Small stepper motors drive three short slides in a pipetting machine through toothed racks. Design the gear that sits on the motor shaft, the same for all three.

- Shaft: 5 mm, with a flat 2 mm from the axis that reaches to the shaft's end. Shafts stand 20 or 22 mm out of the motor's face.
- Racks: module 0.5, 20° pressure angle, pitch line 5 mm from the shaft's axis. One is acetal and two are stainless steel.
- On the longer shafts, the rack's teeth are only 3.9 mm wide, from 16 to 20 mm off the motor's face. On the shorter one they begin at 14 mm and run past the shaft's end.
- Peak torque 0.18 N m; up to 300 mm/s at the rack, reversing all day.
- No lubrication, as samples stand below.
- 900 a year.

A pitch radius of 5 mm at module 0.5 gives 20 teeth, enough to avoid undercut at 20°. I hob them in free-cutting brass, which runs dry against both steel and acetal.

The worst tooth load is 0.18 / 0.005 = 36 N on a contact 3.9 mm wide. With a form factor of 0.32, the root sees 36 / (3.9 x 0.5 x 0.32) = 58 MPa, which brass bears.

The gear is 7 mm wide and sits flush with the shaft's end. It then covers 15 to 22 mm on the long shafts and 13 to 20 mm on the short one, so it meets every rack.

A set screw would need a hub. Instead the bore is broached with a flat that takes the torque, 0.03 mm clear of the shaft's, and retaining compound fills the gap. The teeth are thinned by 0.05 mm for running play.

CAD program (build123d, mm):

```python
"""Pinion."""

import math
from functools import cache
from build123d import *

MODULE = 0.5
PINION_TEETH = 20
PINION_T = 7
BACKLASH = 0.05
PINION_BORE = 5.06
PINION_FLAT = 2.03
PINION_R, RACK_PITCH = MODULE * PINION_TEETH / 2, MODULE * math.pi
CUT = Mode.SUBTRACT


@cache
def make_pinion():
    angle = math.radians(20)
    base, tip, root = PINION_R * math.cos(angle), PINION_R + MODULE, PINION_R - 1.25 * MODULE
    involute = lambda r: math.tan(math.acos(base / r)) - math.acos(base / r)
    half = lambda r: (RACK_PITCH - 2 * BACKLASH) / 4 / PINION_R + involute(PINION_R) - involute(max(r, base))
    point = lambda r, side: (r * math.cos(half(r)), side * r * math.sin(half(r)))
    with BuildSketch() as tooth:
        with BuildLine():
            for side in (1, -1):
                Line(point(root - 0.1, side), point(base, side))
                ThreePointArc(point(base, side), point(PINION_R + 0.1, side), point(tip, side))
            Line(point(root - 0.1, 1), point(root - 0.1, -1))
            ThreePointArc(point(tip, 1), (tip, 0), point(tip, -1))
        make_face()
    with BuildSketch() as socket:  # for a motor's 5 mm shaft with its flat, and retaining compound
        Circle(PINION_BORE / 2)
        with Locations((PINION_FLAT + 1, 0)):
            Rectangle(2, PINION_BORE, mode=CUT)
    with BuildPart() as pinion:
        with BuildSketch():
            Circle(root)
            with PolarLocations(0, PINION_TEETH):
                add(tooth.sketch)
            add(socket.sketch, mode=CUT)
        extrude(amount=PINION_T)
    return pinion.part


result = make_pinion()
```
